The camera mast of a field robot is a 25 mm square aluminium tube with a 2 mm wall, open at its lower end. This part closes that end against dirt and insects, and leads the camera's cable out without letting it rub on the tube's edge.

The cable is 4 mm thick, already has its plug on, and leaves 6 mm ahead of the tube's centre. It flexes each time the mast is folded for transport. Inside the tube an 8 mm locking pin crosses through the centre, 15 mm above the end, and must stay free. Only the cable's own tug loads the part. It sits outdoors, and 12 are made a year.

The cable's plug won't pass a small hole, so the cable has to go in from the side. A 4.4 mm slot runs from the cable's hole to one edge of the plug; the cable is laid in before the plug is pushed home and glued, and the tube's wall then closes the slot's side along the spigot. That alone doesn't shut the end: unfilled, the slot opens into the tube from below, 4.4 mm wide and over 7 mm long, and the 4 mm cable can slip along it to the tube's edge. So once the cable lies in its hole, I fill the slot and the gap round the cable with neutral-cure silicone over the spigot's 8 mm, level with its top, before the plug is pushed home. The plate's 3 mm stay free, so that the cable can bend there.

The hole is 6 mm, countersunk below to 9, so the cable bends over a sloped edge when the mast folds. The spigot is 20.6 mm square, 0.2 mm a side under the tube's bore, and 8 mm long. The locking pin's underside is 11 mm up, which leaves it 3 mm clear. A 3 mm plate of the tube's own size covers the cut edge.

For a dozen small pieces with a side slot I print PA12 powder. It needs no tool and is kinder to the cable than metal.

CAD program (CadQuery, mm):

```python
"""Mast plug. Closes the mast's tail, and keeps the camera's cable off the tube's edge; the cable is laid in through the slot, which is then filled with silicone along the spigot."""

import cadquery as cq

MAST = 25
MAST_WALL = 2
MAST_CABLE_X = 7.5  # how far ahead (+x) of the tube's centre the cable passes the locking pin; in the plug it lies 1.5 nearer the centre

spigot = MAST - 2 * MAST_WALL - 0.4
plug = (
    cq.Workplane("XY")
    .rect(MAST, MAST)
    .extrude(-3)
    .edges("|Z")
    .fillet(2)
    .faces(">Z")
    .workplane(origin=(0, 0, 0))
    .rect(spigot, spigot)
    .extrude(8)
    .faces("<Z")
    .workplane(origin=(MAST_CABLE_X - 1.5, 0, -3))
    .cskHole(2 * 3, 2 * 4.5, 82)
)
slot = (
    cq.Workplane("XY")
    .box(4.4, MAST, 2 * MAST, centered=(True, False, True))
    .translate((MAST_CABLE_X - 1.5, 0, 0))
)

result = plug.cut(slot)
```
